- Carries one line of caution text, in a 22 x 4 mm print area, for technicians handling the cables of a server card.
- It goes on the black plastic roof of the cable receptacle. Datum: the roof's rear edge and one end. The roof is 51 mm long, and the strip from 4.2 to 12 mm forward of the rear edge is free.
- In that strip each port has a recess 7.4 mm long and at least 0.3 mm deep, centred 7.5, 19.5, 31.5 and 43.5 mm from the end. These may be bridged; only the lands beside them can be stuck to.
- The roof is 13.4 mm above the board, and nothing may pass 14.47 mm.
- Moving air at 55 °C, five years.
- 100,000 a year.

Much of this surface is recess, so the label has to bridge and hold on by the lands. Paper would sag and curl in warm moving air. White polyester film stays flat, takes print well and comes with its own adhesive.

A length of 25.4 mm spans two ports. From the outer side of one recess to the far side of the next is 19.4 mm, which leaves 6 mm for the two end lands; the 4.6 mm land between the recesses holds the middle. It also leaves a margin round the 22 mm line of text.

The width is 5.2 mm, enough for 4 mm of print and 2.6 mm less than the strip. Placed as drawn, though, the label stops only 0.2 mm short of the roof's front edge and of its end, too little for placing by hand: it could overhang and peel. Its middle must move to 8.1 mm forward of the rear edge and 13.5 mm from the end. That leaves 1.3 mm of the strip on either side, 0.8 mm at the roof's end and 3 mm of film on each end land. At 0.1 mm thick it brings the height to 13.5 mm.

The film is die-cut, with 0.6 mm corner radii because sharp corners peel first.

The part in OpenSCAD (millimetres):

```openscad
// Label. The origin is the middle of its adhesive side, drawn 9.2 mm forward of
// the roof's rear edge and 12.9 mm from the end (to become 8.1 and 13.5);
// x points forward, y along the roof, z up.

$fn = 96;

LABEL_W = 5.2;
LABEL_L = 25.4;
LABEL_T = 0.1;
LABEL_R = 0.6;

linear_extrude(LABEL_T)
    offset(r = LABEL_R)
        square([LABEL_W - 2 * LABEL_R, LABEL_L - 2 * LABEL_R], center = true);
```
